- Single lens of rimless wraparound sunglasses; it also carries the nose piece and both temples.
- Datum: foremost line of the front; heights from the lowest edge.
- Cover: 120 mm wide, 35 mm high at the pupils, ends 25 mm back. EN ISO 12312-1; no splintering.
- Two metal arms seat on the front, curved to 90 mm radius about an upright axis. Their fixings pass square through it in 1.8 mm sleeves, 45.3° round from the middle and 21.4 mm up. A key on each, 1.43 mm high and 1.8 mm deep, runs from 3.45 to 5.45 mm outboard of the sleeve's axis.
- The nose piece snaps on from below. Its channel is 2.0 mm wide; the floor has a 6.2 mm crown radius centred 19.4 mm up, and legs 15.2° from upright that end square 5.2 mm up.
- Load: 1 N outward each side, 166 mm behind the datum.
- 50,000 a year.

Glass would splinter, so the lens is moulded in polycarbonate and hard coated. The arms' seats set the front radius of 90 mm. The back is struck at 88.4 mm from a centre 0.34 mm farther back, which gives 1.9 mm in the middle and 1.8 mm at the sleeves. This taper offsets part of the optical power of the wrap.

The notch follows the nose piece, but its legs flare by only 14.5°, so the sprung legs press on it. A square barb, 0.6 mm wide, catches each leg end with 0.2 mm to spare. The band above is 15.7 mm high, and bends at 165 / (15.7 × 1.9² / 6) = 17 MPa.

The gate lies in the notch, under the nose piece. Holes and key slits are cut after moulding, so no weld line forms behind them. Each slit is 1.5 mm high, so the key cannot wedge it, and its floor leaves 2.5 mm of lens beside the hole.

The model, in CadQuery:

```python
"""Lens."""

from math import cos, radians, sin, tan
import cadquery as cq

LENS_R = 90
LENS_T, MIDDLE_T = 1.8, 1.9  # at the studs and over the nose: the taper offsets the power and prism of the wrap
BROW = [(0, 41.3), (33, 39.4), (53, 35.3), (65.9, 30.4)]
FLANK = (67.3, 16)
CHEEK = [(66.3, 4.6), (55, 1.9), (42, 0.3), (30, 0), (18, 0.7), (8, 3)]
CORNER_R, HORN_R, LENS_BEVEL = 4.5, 4, 0.2
BARB_Z = 5
BARB = 0.6
BARB_LAND = 0.5
HORN_A = 30  # slope of the horn, from upright
SADDLE_ARCH = (7.3, 19.4, 14.5)
FOOT_Z = 3.1
CHANNEL = 1.1
NOTCH_ARCH = (SADDLE_ARCH[0] - CHANNEL, *SADDLE_ARCH[1:])
MOUNT_Z = 21.4
STUD_A = 45.3
PIN_L = 2
PIN_SLIT = 1.5
PIN_R = 0.5
PIN_FLOOR = 3.4
PIN_GAP = 0.05
PIN_X = PIN_FLOOR + PIN_GAP + PIN_L / 2
SLEEVE_D = 1.8
SIDES = 1, -1


def leg(arch, z):
    """The point at height z on the right leg of an arch."""
    return (apex(arch).y - z) * tan(radians(arch[2])), z


def apex(arch):
    """Where the legs of an arch would meet."""
    radius, centre, flare = arch
    return cq.Vector(0, centre + radius / sin(radians(flare)))


def flipped(points):
    """The mirror images of points, in the same order."""
    return [(-x, z) for x, z in points]


def both(points):
    """Points of the right half, followed by their mirror images on the way back."""
    return [*points, *flipped([p for p in reversed(points) if p[0]])]


def arch_outline(arch, z):
    """The room under an arch, down to height z."""
    points = both([leg(arch, z), (0, apex(arch).y)])
    return cq.Sketch().polygon([*points, points[0]]).vertices(">Y").fillet(arch[0])


def drum(radius):
    """A solid cylinder about the axis of the lens."""
    return cq.Workplane(origin=(0, LENS_R, 0)).cylinder(200, radius)


def back_drum():
    """The room behind the lens: a cylinder set back from the axis of the front."""
    offset = (MIDDLE_T - LENS_T) / (1 - cos(radians(STUD_A)))
    return drum(LENS_R - MIDDLE_T + offset).translate((0, offset, 0))


block = (
    cq.Workplane("XZ")
    .spline(both(BROW[::-1]))
    .threePointArc(*flipped([FLANK, CHEEK[0]]))
    .spline(flipped(CHEEK[1:]), includeCurrent=True)
    .lineTo(*CHEEK[-1])
    .spline(CHEEK[-2::-1], includeCurrent=True)
    .threePointArc(FLANK, BROW[-1])
    .close()
    .extrude(-LENS_R / 2)
    .edges("|Y")
    .edges("not <Z")
    .fillet(CORNER_R)
    .intersect(drum(LENS_R))
)

front = block.faces("%CYLINDER").faces(cq.selectors.AreaNthSelector(-1)).val()
lens = cq.Workplane(obj=front.thicken(-2 * LENS_T)).cut(back_drum())

# mouth of the notch, between the horns
tip = leg(NOTCH_ARCH, BARB_Z)[0] - BARB
mouth = (
    cq.Workplane("XZ")
    .polyline(both([(tip + (BARB_Z - BARB_LAND - z) * tan(radians(HORN_A)), z) for z in (0, BARB_Z + 2)]))
    .close()
    .extrude(20, both=True)
)
lens = lens.cut(mouth)
lens = (
    lens.edges()
    .filter(
        lambda e: e.Length() < 1.2 * LENS_T
        and e.Center().z < FOOT_Z
        and abs(e.Center().x) < CHEEK[-2][0]
    )
    .fillet(HORN_R)
)
lens = lens.faces("%CYLINDER").edges().chamfer(LENS_BEVEL)

# square-edged seat of the saddle, and the lands of the barbs
seat = cq.Workplane("XZ").placeSketch(arch_outline(NOTCH_ARCH, BARB_Z)).extrude(20, both=True)
lands = cq.Workplane("XZ").rect(2 * tip, 2 * BARB_Z).extrude(20, both=True)
lens = lens.cut(seat).cut(lands)

for side in SIDES:  # stud hole and pin slit
    hole = (
        cq.Workplane("XZ", origin=(0, 0, MOUNT_Z))
        .circle(SLEEVE_D / 2)
        .extrude(2 * LENS_T, both=True)
    )
    slit = (
        cq.Workplane(origin=(side * PIN_X, 0, MOUNT_Z))
        .box(PIN_L + 2 * PIN_GAP, 4 * LENS_T, PIN_SLIT)
        .edges("|Y")
        .fillet(PIN_R)
    )
    for tool in (hole, slit):
        lens = lens.cut(tool.rotate((0, LENS_R, 0), (0, LENS_R, 1), side * STUD_A))

result = lens
```
